Mains line, neutral and earth enter a cabinet power supply through a three-pole screw terminal. This part is its insulating body. Heights are from the circuit board it stands on, other distances from a pole's screw axis, in mm.
- Poles: pitch 7.62.
- Contact, pressed in from below: post 4.8 wide, 1.2 thick, 6 high, its back 4.1 behind the axis, barbs 5.2 wide. From the post a blade 2.4 wide rises to height 9.0 and runs forward to 2.1 past the axis.
- Clamping cage: 5 × 4.2, moving between heights 2.9 and 14.9; it must not turn. Its guard, 2.2 wide, reaches 3.5 towards the wire and down to height 0.2.
- Screw: head 4.6, 9.4 long overall, of which the last 0.35 is a bevelled point without full thread. Backed out of the cage's thread, whose top is then at 10.9, it turns free but stays captive.
- Cover: front's inside at height 18.3, with a slot 24.3 × 7.6 over the poles; wire window at heights 3.6 to 12.8, 8.2 from the axis.
- Wires 18 to 12 AWG; 0.73 N·m, tightened from the front.
- 264 V, finger-safe, must not feed a fire.
- 200,000 a year.

Three poles need separate rooms, open to a wire on one side and a screwdriver in front. The body is moulded in flame-retardant PA6 with 0.5 degrees of draft. Pockets and driver holes lie along the mould's opening, so only the wire entries need a slide.

Each pocket is 5.5 × 4.7 mm, close enough round the 5 × 4.2 mm cage to stop it turning with the screw. About 2.1 mm of wall stands between pockets. The contact's seat is 4.9 mm wide, so its 5.2 mm barbs bite 0.15 mm into each side.

Wire entries narrow from 5.5 × 9.4 to 3.4 × 4.6 mm and lead the strands into the cage.

The driver holes are 4.1 mm, too small for the 4.6 mm screw head. The shoulder behind them stands at 20.2 mm. At 19.9 mm the head would arrive 0.05 mm before the screw leaves its thread, and the screw wouldn't turn free. With the shoulder 0.3 mm higher, the full thread clears the cage by 0.25 mm, while the point stays 0.1 mm in the hole to find its way back; that the screw turns free is still to be tested.

The body is 18 mm high, 0.3 mm under the cover, which shuts it in. A 4.5 mm turret passes through the cover's slot.

CAD program (build123d, mm):

```python
"""Input housing."""

from build123d import *

PLAY = 0.2
IN_POLES, IN_PITCH = 3, 7.62
BLOCK_BACK, BLOCK_FRONT, BLOCK_H, BLOCK_END = 5.6, 7.8, 18, 0.4  # the cover shuts the block in
NOSE_H, BLOCK_WALL = 13.8, 1.2
TURRET_W, TURRET_H, DRIVER_HOLE = 6.8, 4.5, 4.1
FUNNEL_Z, FUNNEL, THROAT_Z, THROAT = 8.2, (5.5, 9.4), 6.2, (3.4, 4.6)
POCKET, POCKET_H = (5.5, 4.7), 15.3  # inside of a pole
CAGE_T = 0.91
CAGE_R = 0.46
CAGE_L = 4.2
CAGE_FLOOR = 3.8
CAGE_TRAVEL = 4
CAGE_ROOF = 2 * CAGE_T + 0.03
GUARD_W = 2.2
GUARD_Y = CAGE_L / 2 + CAGE_R + CAGE_T
CONTACT_T = 1.21
STRIP_L = 5
CONTACT_Y = CAGE_L / 2 - STRIP_L - CONTACT_T / 2  # the contact's post stops the wire
BLADE_TOP = CAGE_FLOOR + CAGE_TRAVEL + CONTACT_T
CAGE_TOP = BLADE_TOP + CAGE_ROOF
BLADE_W = 2.4
POST_H = 6
BARB_W = 5.2
BARB_BITE = 0.15
CLAMP_SCREW_L = 7
CLAMP_HEAD = (4.6, 2.4)
CLAMP_POINT = 0.35
DRAFT = 0.5
BASE = (Align.CENTER, Align.CENTER, Align.MIN)


def span(x0, x1, y0, y1, radius=0, mode=Mode.ADD):
    """A rectangle of the open sketch, by its edges."""
    with Locations(((x0 + x1) / 2, (y0 + y1) / 2)):
        if radius:
            RectangleRounded(abs(x1 - x0), abs(y1 - y0), radius, mode=mode)
        else:
            Rectangle(abs(x1 - x0), abs(y1 - y0), mode=mode)


def block_length(poles, pitch):
    return poles * pitch + 2 * BLOCK_END


def make_funnel():
    """The room of one wire entry."""
    with BuildPart() as funnel:
        for y, z, size in ((BLOCK_FRONT, FUNNEL_Z, FUNNEL), (POCKET[1] / 2 - PLAY, THROAT_Z, THROAT)):
            with BuildSketch(Plane.XZ.offset(-y)):
                with Locations((0, z)):
                    Rectangle(*size)
        loft(ruled=True)
    return funnel.part


def make_pocket():
    """The room of one pole's cage, contact and screw head."""
    back = CONTACT_Y - CONTACT_T / 2
    with BuildPart() as pocket:
        with BuildSketch():
            Rectangle(*POCKET)
        extrude(amount=POCKET_H, taper=DRAFT)
        with BuildSketch():
            span(-BLADE_W / 2 - 3 * PLAY, BLADE_W / 2 + 3 * PLAY, back - PLAY, 0)
        extrude(amount=POCKET_H, taper=DRAFT)
        # seat of the contact's post, whose barbs plough into its sides
        with BuildSketch():
            span(BARB_BITE - BARB_W / 2, BARB_W / 2 - BARB_BITE, back - PLAY / 4, back + CONTACT_T + PLAY / 4)
        extrude(amount=POST_H + PLAY, taper=DRAFT)
        # slot of the cage's wire guard
        with BuildSketch():
            span(-GUARD_W / 2 - 2 * PLAY, GUARD_W / 2 + 2 * PLAY, 0, GUARD_Y + 1.5 * PLAY)
        extrude(amount=THROAT_Z, taper=DRAFT)
        # bore up to the shoulder that keeps the screw in; the head meets it when the full thread is 0.25 clear of the cage
        with BuildSketch():
            Circle(CLAMP_HEAD[0] / 2 + 1.5 * PLAY)
        extrude(amount=CAGE_TOP + CLAMP_SCREW_L - CLAMP_POINT + CLAMP_HEAD[1] + 0.25, taper=DRAFT)
        # cored out under the wire entry
        with BuildSketch():
            span(-POCKET[0] / 2, POCKET[0] / 2, GUARD_Y + 1.5 * PLAY + BLOCK_WALL, BLOCK_FRONT - BLOCK_WALL, 0.4)
        extrude(amount=FUNNEL_Z - FUNNEL[1] / 2 - BLOCK_WALL, taper=DRAFT)
    return pocket.part


poles = IN_POLES
pitch = IN_PITCH

half = block_length(poles, pitch) / 2
pocket, funnel = make_pocket(), make_funnel()
with BuildPart() as housing:
    with BuildSketch():
        span(-half, half, -BLOCK_BACK, BLOCK_FRONT)
    extrude(amount=NOSE_H, taper=DRAFT)
    with BuildSketch():
        span(-half, half, -BLOCK_BACK, POCKET[0] / 2 + BLOCK_WALL)
    extrude(amount=BLOCK_H, taper=DRAFT)
    with BuildSketch(Plane.XY.offset(BLOCK_H)):
        RectangleRounded(2 * (half - PLAY), TURRET_W, 0.5)
    extrude(amount=TURRET_H, taper=DRAFT)
    with GridLocations(pitch, 0, poles, 1):
        add(pocket, mode=Mode.SUBTRACT)
        add(funnel, mode=Mode.SUBTRACT)
        with Locations((0, 0, BLOCK_H)):
            Cone(DRIVER_HOLE / 2, DRIVER_HOLE / 2 + 0.05, TURRET_H, align=BASE, mode=Mode.SUBTRACT)

result = housing.part
```
